A 50 mm conduit leaves a robot's elbow for its wrist. Two clamps must be held out over the upper arm, ahead of the only place where anything can be screwed on.

- Datum: midway between two M8 threads in a flat pad, 60 mm apart across the arm. x points to the wrist.
- The pad is 96 mm wide and ends at x = 18. A bracket stands behind, up to x = −27.
- The upper arm passes 16 mm below the pad's level.
- The clamps' middles are at x = 236, y = −43 and 150. Each has a foot 30 mm along x and 106 mm along y, with two M6 screws 90 mm apart, put in from above.
- The conduit pulls with up to 150 N in any direction as the wrist turns.
- Mist and chips; 20 a year.

A flat plate is enough, because pad and clamps can share one level. It starts at x = −17, 10 mm clear of the bracket, and is as wide as the pad at first. Toward the front it widens to 308 mm, which carries both clamp feet with 4 to 5 mm round them.

The pull bends it at the pad's edge: 150 × 218 / (96 × 10² / 6) = 20 MPa. Strength would allow thinner plate, but the M6 screws need thread. At 10 mm they have more than one and a half diameters in the aluminium, with no nuts below.

6061-T6 keeps the weight off the elbow. The laser cuts the outline with R8 corners and the two 9 mm holes. The four threads are then tapped in a jig and the plate is anodised.

The part in build123d (millimetres):

```python
"""Clamp plate. Its x counts from 292 mm behind the datum, so the M8 holes are at x = 292; z = 0 is the pad's level."""

import functools
from typing import NamedTuple
from build123d import *

def grid(us, vs):
    return [(u, v) for u in us for v in vs]


def row(count, pitch, middle=0):
    return [middle + pitch * (k - (count - 1) / 2) for k in range(count)]


class Cut(NamedTuple):
    """A machined feature, cut from one side between two levels of that axis. Its spots are the two other coordinates.
    face: a flat of d = (length, width); pocket: the same with walls and round corners; room: a round pocket; seat: a round fit with a lead-in; spot: a flat-bottomed counterbore; drill, ream, tap."""
    kind: str
    side: str
    top: float
    floor: float
    d: float | tuple
    spots: list = [(0, 0)]
    cored: float = 0  # the hole that is already there
    fine: float = 0  # the pitch of a fine thread
    pointed: bool = False  # a blind hole that ends in its drill's point

    @property
    def pitch(self):
        return self.fine or PITCH[self.d]

    @property
    def tap_drill(self):
        return round(self.d - self.pitch, 1)


SIDES = {"+X": (1, 0, 0), "-X": (-1, 0, 0), "+Y": (0, 1, 0), "-Y": (0, -1, 0), "+Z": (0, 0, 1), "-Z": (0, 0, -1)}
PITCH = {3: 0.5, 4: 0.7, 5: 0.8, 6: 1, 8: 1.25, 10: 1.5, 12: 1.75, 16: 2, 20: 2.5, 24: 3}
CLEAR = {3: 3.4, 4: 4.5, 5: 5.5, 6: 6.6, 8: 9, 10: 11, 12: 13.5, 16: 17.5, 20: 22}
LEAD_IN, DRILL_POINT = 0.8, 0.3
POCKET_CORNER = 12
CLAMP_PLATE_SCREWS = grid([292], row(2, 60))
CLAMP_PLATE, CLAMP_PLATE_OUTLINE = 10, [(275, -48), (470, -48), (490, -100), (548, -100), (548, 208), (365, 208), (355, 48), (275, 48)]
CLAMP_SCREWS = row(2, 90)
ARM_CLAMPS = [(528, -43), (528, 150)]
DOWN = (Align.CENTER, Align.CENTER, Align.MAX)


def point(side, level, at=(0, 0)):
    u, v = at
    return Vector({"X": (level, u, v), "Y": (u, level, v), "Z": (u, v, level)}[side[1]])


def facing(side, level=0, at=(0, 0)):
    """A place on a face whose z points out to that side."""
    return Plane(point(side, level, at), x_dir=(0, 1, 0) if side[1] == "X" else (1, 0, 0), z_dir=SIDES[side]).location


def outline(points, plane=Plane.XY):
    """A closed sketch through points; a third number rounds that corner or, if negative, chamfers it."""
    with BuildSketch(plane) as sketch:
        corners = [p[:2] for p in points]
        turning = sum(a[0] * b[1] - a[1] * b[0] for a, b in zip(corners, corners[1:] + corners[:1]))
        Polygon(*(corners if turning > 0 else corners[::-1]), align=None)
        for u, v, size in (p for p in points if len(p) > 2):
            corner = sketch.vertices().sort_by_distance((u, v))[0]
            if size > 0:
                fillet(corner, size)
            else:
                chamfer(corner, -size)
    return sketch.sketch


def oblong(length, width, corner, at=(0, 0)):
    return [(at[0] + u * length / 2, at[1] + v * width / 2, *[corner] * bool(corner)) for u, v in ((-1, -1), (1, -1), (1, 1), (-1, 1))]


def profile(points, at=Location()):
    """Half the section of a round piece, as (radius, height)."""
    return outline(points, Plane(at * Plane.XZ.location))


def turned(points, at=Location(), mode=Mode.ADD):
    """Adds a round body about the z of a place."""
    revolve(profile(points, at), Axis(Plane(at).origin, Plane(at).z_dir), mode=mode)


def rod(d, z0, z1, mode=Mode.ADD):
    """Adds a cylinder between two heights, at the current places."""
    add(Solid.make_cylinder(d / 2, abs(z1 - z0), Plane.XY.offset(min(z0, z1))), mode=mode)


def bore(d, z0, z1, spots=((0, 0),)):
    with Locations(*spots):
        rod(d, z0, z1, Mode.SUBTRACT)


def machine(cuts):
    """Takes the machined features off the piece that is being built."""
    for cut in cuts:
        depth = abs(cut.top - cut.floor)
        with BuildPart(mode=Mode.PRIVATE) as tool:
            if cut.kind == "face":
                Box(*cut.d, depth, align=DOWN)
            elif cut.kind == "pocket":
                extrude(outline(oblong(*cut.d, POCKET_CORNER)), -depth)
            elif cut.kind == "seat":
                r = cut.d / 2
                turned([(0, 1), (r + LEAD_IN + 1, 1), (r, -LEAD_IN), (r, -depth), (0, -depth)])
            elif cut.kind == "spigot":
                r = cut.cored / 2
                turned([(r - LEAD_IN - 1, 1), (cut.d / 2, 1), (cut.d / 2, -depth), (r, -depth), (r, -LEAD_IN)])
            elif cut.pointed:
                turned([(0, 0), (cut.d / 2, 0), (cut.d / 2, -depth), (0, -depth - DRILL_POINT * cut.d)])
            else:
                rod(cut.d, -depth, 0)
            if cut.kind == "tap":
                rod(cut.tap_drill, -depth - 3 * cut.pitch, 0)
        with Locations(*[facing(cut.side, cut.top, at) for at in cut.spots]):
            add(tool.part, mode=Mode.SUBTRACT)


def plate(points, thickness, holes=(), windows=(), cuts=()):
    """A flat piece on z = 0: its outline, round holes as (d, places), windows as outlines, and what is drilled afterwards."""
    with BuildPart() as piece:
        extrude(outline(points), thickness)
        for d, spots in holes:
            bore(d, 0, thickness, spots)
        for window in windows:
            extrude(outline(window), thickness, mode=Mode.SUBTRACT)
        machine(cuts)
    return piece.part


CLAMP_PLATE_CUTS = [Cut("tap", "+Z", CLAMP_PLATE, 0, 6, [(x, y + v) for x, y in ARM_CLAMPS for v in CLAMP_SCREWS])]


@functools.cache
def make_clamp_plate():
    return plate([(*p, 8) for p in CLAMP_PLATE_OUTLINE], CLAMP_PLATE, [(CLEAR[8], CLAMP_PLATE_SCREWS)], cuts=CLAMP_PLATE_CUTS)


result = make_clamp_plate()
```
